The rear half of a tall stage robot's skirt is a cover that comes off whenever the batteries are changed. Datum: the floor under the axle, +y to the rear.

The skirt runs from z = 40 to 474. At the side seam, y = 26, it is 267 mm from the middle at the hem, 240 mm at z = 340 and 254 mm at the top. Its rearmost line goes from y = 290 at the hem to y = 338 at the top. The front half meets it at the seam, against a 1 mm tongue.

Two M4 threads wait behind it at x = 0: the axis of one meets the outer skin at y = 325.5, z = 250, and drops 9.7° toward the rear; the other's is level and meets it at y = 338, z = 460. Switches sit inside at z = 214, y = 235. They are used through a slot that wraps the tail between z = 157 and 222, as far forward as y = 135. It is ivory and seen from all round; two a year.

For two smooth shells a year, about half a metre wide, vacuum forming over one simple tool is the cheap way. Printing would mean joining and sanding pieces, and a mould would never pay. The material is ABS, which forms easily and takes paint.

The 3 mm is the finished wall; the sheet must start thicker. The tool's skin and two end faces come to about 0.64 m², and a 50 mm margin round its foot adds 0.12 m². All this is drawn from a window of 0.34 m², so the sheet stretches to about 2.25 times its area. A 3 mm sheet would end at 1.3 mm on average. Start with 8 mm sheet, which leaves about 3.5 mm on average, and measure the thinnest places of the first shell before it is painted.

The waist is narrower than hem and top, but a half shell drawn off rearward doesn't lock on it. The flanks lean in by 0.04 per millimetre, about 2.3°, to release from the tool.

The edge stops 0.6 mm behind the seam line, so it clears the tongue by 0.1 mm and the visible seam is an even 1.2 mm. The slot is routed after forming, with 4 mm corners. About 108 mm of skin remains on each side to tie the upper and lower parts together. Two 4.5 mm holes on the middle line are the only fixings, so the cover is off after two screws.

The model, in FreeCAD:

```python
"""Skirt back."""

import math
import FreeCAD as App
import Part
from FreeCAD import Vector

WALL = 3
CUTTER_R = 4  # corners of routed openings; their lips and the skirts' hems are left square
FAR = 600  # length of cutting bodies
TRUNK = [(-30, 276, -282, 278, 2.0, 2.2), (40, 267, -260, 290, 2.0, 2.25), (100, 260, -242, 299, 2.0, 2.35), (160, 252, -224, 308, 1.95, 2.45),
         (220, 245, -203, 320, 1.9, 2.55), (280, 240, -187, 330, 1.8, 2.65), (340, 240, -185, 336, 1.7, 2.65), (410, 246, -196, 338, 1.7, 2.6),
         (480, 255, -218, 338, 1.75, 2.55), (540, 259, -241, 337, 1.85, 2.4), (600, 262, -263, 337, 1.95, 2.27), (660, 265, -281, 338, 2.05, 2.15),
         (720, 268, -287, 340, 2.05, 2.08), (770, 265, -282, 337, 2.05, 2.05), (815, 254, -268, 324, 2.05, 2.05), (855, 238, -250, 304, 2.05, 2.05),
         (890, 217, -226, 279, 2.05, 2.05), (920, 193, -197, 250, 2.05, 2.05), (945, 167, -167, 218, 2.05, 2.05)]
SEAM_Y, SEAM_GAP = 26, 1.2  # upright seam between front and back halves
LEAN = 0.04  # draft of both halves at that seam
FOOT_Z = 40
WAIST_Z = 474
TAIL_SLOT = (157, 222, 135, 141)
COVER_SCREW_AT = [(325.5, 250, -9.7), (338.2, 460, 0)]  # y, z, slope; the skirt's back comes off for the batteries
CLEAR = {3: 3.4, 4: 4.5, 5: 5.5, 6: 6.6, 8: 9}  # clearance holes


def inward(point, along, up, wall):
    """The point moved level, so that it lies wall behind the skin."""
    normal = along.cross(up).normalize()
    return point - Vector(normal.x, normal.y, 0) * (wall / (1 - normal.z**2))


def flank(row, turn):
    """A point on a row of the trunk's back half, from +x round to -x."""
    z, half, _, back, _, fullness = row
    depth = back - SEAM_Y
    r = (abs(math.cos(turn)) ** fullness + abs(math.sin(turn)) ** fullness) ** (-1 / fullness)
    y = depth * r * math.sin(turn)
    return Vector((half - LEAN * y) * r * math.cos(turn), SEAM_Y + y, z)


def trunk(wall=0, past=0):
    """The back half of Tall's trunk, or the room that lies wall behind its skin and reaches past the seam."""
    sections = []
    for k, row in enumerate(TRUNK):
        below, above = TRUNK[max(k - 1, 0)], TRUNK[min(k + 1, len(TRUNK) - 1)]
        turns = [math.pi * i / 16 for i in range(17)]
        points = [inward(flank(row, t), flank(row, t + 0.01) - flank(row, t - 0.01), flank(above, t) - flank(below, t), wall) for t in turns]
        ends = [points[-1] + Vector(-LEAN * past, -past, 0), points[0] + Vector(LEAN * past, -past, 0)] if past else []
        back = [points[-1], *ends, points[0]]
        curve = Part.BSplineCurve()
        curve.interpolate(Points=points, Parameters=[float(i) for i in range(17)])
        lines = [Part.makeLine(a, b) for a, b in zip(back, back[1:])]
        sections.append(Part.Wire([curve.toShape(), *lines]))
    return Part.makeLoft(sections, True, False, False, 8)


def rod(origin, way, d, start, end):
    return Part.makeCylinder(d / 2, end - start, origin + way * start, way)


def slot_cut(slot):
    """A slot across the skirt, its inner corners rounded."""
    z0, z1, y0, y1 = slot
    corners = [Vector(-FAR, y, z) for y, z in [(FAR, z0), (y0, z0), (y1, z1), (FAR, z1)]]
    body = Part.Face(Part.makePolygon(corners + corners[:1])).extrude(Vector(2 * FAR, 0, 0))
    inner = [e for e in body.Edges if e.BoundBox.XLength > FAR and e.CenterOfMass.y < (y1 + FAR) / 2]
    return body.makeFillet(CUTTER_R, inner)


def trunk_shell(z0, z1):
    y0 = SEAM_Y + SEAM_GAP / 2
    block = Part.makeBox(2 * FAR, FAR - y0, z1 - z0, Vector(-FAR, y0, z0))
    return trunk().common(block).cut(trunk(WALL, 1))


shell = trunk_shell(FOOT_Z, WAIST_Z)
shell = shell.cut(slot_cut(TAIL_SLOT))
for y, z, slope in COVER_SCREW_AT:
    pitch = math.radians(slope)
    way = Vector(0, math.cos(pitch), math.sin(pitch))
    shell = shell.cut(rod(Vector(0, y, z), way, CLEAR[4], -2 * WALL, WALL))

result = shell
Part.show(result)
```
